Needed: 200,000 a year of the fastest compound gear in a hobby servo, turning freely on a fixed 1.5 mm steel pin at 1,900 rpm with up to 9.3 mN m. Heights count from its underside, which runs 0.1 mm above a fixed hub, 3.6 mm across; round the hub the floor lies 0.5 mm down. A brass pinion, 9 teeth, module 0.3, 20 degrees, shift +0.45, drives it at 8.0 mm centres from height -0.3 to 1.5, ratio 44:9. On the same axis as that pinion, an acetal wheel with 43 teeth, module 0.3 and shift -0.28 has to be driven at 43:10, between heights 1.4 and 3.0. Another gear turns above from 3.4. On assembly the gear slides in sideways, past a fixed post whose face lies 7.3 mm to one side of the pin's axis. It works in grease, in damp, and up to 60 C.

Both neighbours sit at the same 8.0 mm, so this is a thin wheel of 44 teeth with a 10-tooth pinion on top. The wheel is 1 mm thick, because the driven wheel passes only 1.4 mm up. Over its teeth it measures 13.6 mm, which leaves 0.5 mm to the post as it slides in. The pinion brings the height to 3.3 mm, 0.1 short of the gear above.

I choose unfilled nylon, since it then runs against brass and acetal, and unlike pairs wear less than like ones. Nylon swells in damp, so the wheel's teeth are shifted by -0.38 and slightly thinned, leaving 0.08 mm of backlash at the brass pinion. The bore is 1.53 mm for a free fit on the pin.

It is moulded with both sets of teeth and the bore in one half of the mould, so they stay concentric. Three gates on the flat underside fill the thin wheel evenly. They stand on an 8 mm circle, outside the hub, and their marks may be at most 0.2 mm proud, so that they clear the floor.

The model, in CadQuery:

```python
"""First gear."""

import math
import cadquery as cq

BREAK = 0.2
# module, angle, pinion, wheel, pinion_shift, wheel_shift, pinion_addendum, thinning
STAGES = [(0.3, 20, 9, 44, 0.45, -0.38, 0.9, 0.06),  # with the hobbed brass pinion
          (0.3, 20, 10, 43, 0.45, -0.28, 0.9, 0.04),  # the backlash of the fast stages lets the nylon first gear swell
          (0.4, 25, 10, 30, 0.2, -0.26, 1, 0.02),  # the two slow stages have stouter teeth
          (0.5, 25, 10, 32, 0.2, -0.27, 1, 0.02)]
ROOT_RADIUS = 0.38  # in modules
PIN_D = 1.5
PIN_BORE = PIN_D + 0.03
WHEEL_1, GEAR_1_H = 1, 3.3


def gear_outline(stage, is_wheel):
    """Involute teeth of a stage's pinion or wheel. On +x a pinion has a tooth, and a wheel a gap."""
    module, angle, pinion, wheel, pinion_shift, wheel_shift, pinion_addendum, thinning = stage
    teeth, shift, addendum = (wheel, wheel_shift, 1) if is_wheel else (pinion, pinion_shift, pinion_addendum)
    pressure, pitch = math.radians(angle), module * teeth / 2
    base, root, tip = pitch * math.cos(pressure), pitch - module * (1.25 - shift), pitch + module * (addendum + shift)
    thickness = module * (math.pi / 2 + 2 * shift * math.tan(pressure)) - thinning / 2

    def polar(radius, angle):
        return radius * math.cos(angle), radius * math.sin(angle)

    def flank(radius, side, middle):
        roll = math.acos(min(base / radius, 1))
        angle = thickness / (2 * pitch) + math.tan(pressure) - pressure - math.tan(roll) + roll
        return polar(radius, middle + side * angle)

    start = base if base - root > module / 3 else root
    step = 2 * math.pi / teeth
    first = step / 2 if is_wheel else 0
    outline = cq.Workplane("XY").moveTo(*flank(root, -1, first))
    for i in range(teeth):
        middle = first + i * step
        if start > root:
            outline = outline.lineTo(*flank(start, -1, middle))
        outline = (
            outline
            .threePointArc(flank((start + tip) / 2, -1, middle), flank(tip, -1, middle))
            .threePointArc(polar(tip, middle), flank(tip, 1, middle))
            .threePointArc(flank((start + tip) / 2, 1, middle), flank(start, 1, middle))
        )
        if start > root:
            outline = outline.lineTo(*flank(root, 1, middle))
        outline = outline.threePointArc(polar(root, middle + step / 2), flank(root, -1, middle + step))

    return (
        cq.Sketch()
        .face(outline.close().val())
        .vertices()
        .filter(lambda v: v.Center().Length < root + 1e-3)
        .fillet(ROOT_RADIUS * module)
        .reset()
    )


wheel = cq.Workplane("XY").placeSketch(gear_outline(STAGES[0], True)).extrude(WHEEL_1)
pinion = (
    cq.Workplane("XY", origin=(0, 0, WHEEL_1))
    .placeSketch(gear_outline(STAGES[1], False))
    .extrude(GEAR_1_H - WHEEL_1)
)
bore = cq.Workplane("XY").circle(PIN_BORE / 2).extrude(GEAR_1_H)

gear = wheel.union(pinion).cut(bore)
gear = (
    gear.faces(">Z")
    .edges(cq.selectors.NearestToPointSelector((0, 0, GEAR_1_H)))
    .chamfer(BREAK)
)

result = gear
```
